- Covers a 9 mm cable along the bottom of a door's inner face, and serves as the target for a door switch.
- Datum: door centreline, heights from the floor, door's inner face.
- The cable, which also carries 230 V, arrives from either side and enters the door by a 44 x 12 mm slot at (-100, 97). The slot's grommet has a rim of 48 x 16 mm, 1.2 mm high.
- The cabinet's front is 18 mm away when shut. A door seal starts at 108 mm height.
- M3 threads at (±150, 79).
- A lock strike, 54 mm wide, stands in the middle up to 84 mm height; a key's cam swings out there at 88 to 90 mm, within 36 mm of the centreline. It pushes the lock's 4 mm release pin, which stands 5 mm out of the cabinet at (0, 89).
- The switch's 6 mm plunger meets the cover at (44, 77), 0.8 mm off the door's face.
- Damp at times; wiped with ethanol. 2,000 a year.

Cable and switch want different heights off the door, so one strip is folded into a channel and a flat foot. I use 0.8 mm stainless 304, which needs no paint; paint would wear under the plunger.

The channel spans 88 to 106 mm in height, 2 mm under the seal, and stands 14 mm off the door, 4 mm clear of the cabinet. Inside it is 16.4 x 13.2 mm, so the 9 mm cable lies loosely. At 400 mm long it covers the slot and leads the cable in from either end.

The foot lies flat from 72 to 88 mm. It takes two 3.4 mm screw holes and puts its face 0.8 mm off the door, where the plunger meets it.

A notch 72 mm wide, up to 94 mm, clears strike, cam and release pin. The 12 mm of channel above it, 10 mm at two relief cuts, joins the halves.

The notch also takes away the cable's floor. With a plain notch, a cable from the side away from the slot crosses it lying as low as 88.8 mm, and the steel cam at 88 to 90 mm strikes it. So the notch's upper edge has a lip 70 mm wide, folded toward the door to a depth of 10 mm, with relief cuts at its ends and rounded corners. The lip keeps the cable above 94.8 mm, with 10.4 mm of height for its 9 mm, and passes 4 mm over the cam. Its edges are deburred, since the cable rises over its ends.

A laser cuts the blank. The lip is folded first, with punch and die 70 mm long, and the punch for the channel's lower wall leaves the notch free. Closing the channel on the brake takes a gooseneck punch.

The part in FreeCAD (millimetres):

```python
"""Cable cover. Notched in the middle for the strike and the key's cam, with a lip that keeps the cable off the cam.

x runs from the door's centreline and y is the height over the floor.
z = 0 is the channel's face toward the cabinet; the door's inner face is at z = 14.
"""

import math
import FreeCAD as App
import Part
from FreeCAD import Vector

THIN = 0.8
TRUNK_Z = (88, 106)
TRUNK_D = 14
TRUNK_LENGTH = 400
CAM_Z = 89
NOTCH_TOP = CAM_Z + 5
LIP_WIDTH, LIP_DEPTH, LIP_CORNER = 70, 10, 2
RELIEF = 2  # height of the cuts beside the lip, past its bend
SIDES = (-1, 1)


def outline(*corners):
    """A face through these corners; a third number rounds its corner."""
    points = [Vector(0, corner[0], corner[1]) for corner in corners]
    bends = []
    for i, corner in enumerate(corners):
        point = points[i]
        if len(corner) == 3:
            radius = corner[2]
            back = (points[i - 1] - point).normalize()
            ahead = (points[(i + 1) % len(points)] - point).normalize()
            half = back.getAngle(ahead) / 2
            reach = radius / math.tan(half)
            middle = point + (back + ahead).normalize() * (radius / math.sin(half) - radius)
            bends.append((point + back * reach, middle, point + ahead * reach))
        else:
            bends.append((point, point, point))
    edges = []
    for i, (start, middle, end) in enumerate(bends):
        edges.append(Part.LineSegment(bends[i - 1][2], start).toShape())
        if len(corners[i]) == 3:
            edges.append(Part.Arc(start, middle, end).toShape())
    return Part.Face(Part.Wire(edges))


def fold(points, t):
    """The section of a sheet bent along these points; its metal lies to their left."""
    ways = [(Vector(*b) - Vector(*a)).normalize() for a, b in zip(points, points[1:])]
    lefts = [Vector(-way.y, way.x, 0) for way in ways]
    near, far = [], []
    for point, m, n in zip(points, lefts[:1] + lefts, lefts + lefts[-1:]):
        across, turn = Vector(*point) + (m + n) * (t / (1 + m.dot(n))), m.cross(n).z
        near.append(point + ((t + t * (turn > 0),) if turn else ()))
        far.append((across.x, across.y) + ((t + t * (turn < 0),) if turn else ()))
    return outline(*near, *far[::-1])


def bent(points, t, width):
    """A strip of that width along x, bent along points in (y, z)."""
    strip = fold(points, t).extrude(Vector(width, 0, 0))
    return strip.translated(Vector(-width / 2, 0, 0))


def holes(places, d, reach=6):
    """Holes along z, centred at these places."""
    return [Part.makeCylinder(d / 2, 2 * reach, place - Vector(0, 0, reach)) for place in places]


low, high = TRUNK_Z
TRUNK_SCREWS = [Vector(s * 150, low - 9, TRUNK_D) for s in SIDES]

cover = bent([(low - 16, TRUNK_D - THIN), (low, TRUNK_D - THIN), (low, 0), (high, 0), (high, TRUNK_D)], THIN, TRUNK_LENGTH)
notch = Part.makeBox(72, 30 + RELIEF, 3 * TRUNK_D, Vector(-36, NOTCH_TOP - 30, -1.5 * TRUNK_D))
cover = cover.cut(notch)
# The lip fills the notch's top again, but for a relief cut at each end
lip = bent([(NOTCH_TOP, LIP_DEPTH), (NOTCH_TOP, 0), (NOTCH_TOP + RELIEF, 0)], THIN, LIP_WIDTH)
lip_corners = [edge for edge in lip.Edges if edge.BoundBox.ZMin > LIP_DEPTH - 1 and edge.BoundBox.XLength < 1]
cover = cover.fuse(lip.makeFillet(LIP_CORNER, lip_corners)).removeSplitter()
for hole in holes(TRUNK_SCREWS, 3.4):
    cover = cover.cut(hole)

result = cover
Part.show(result)
```
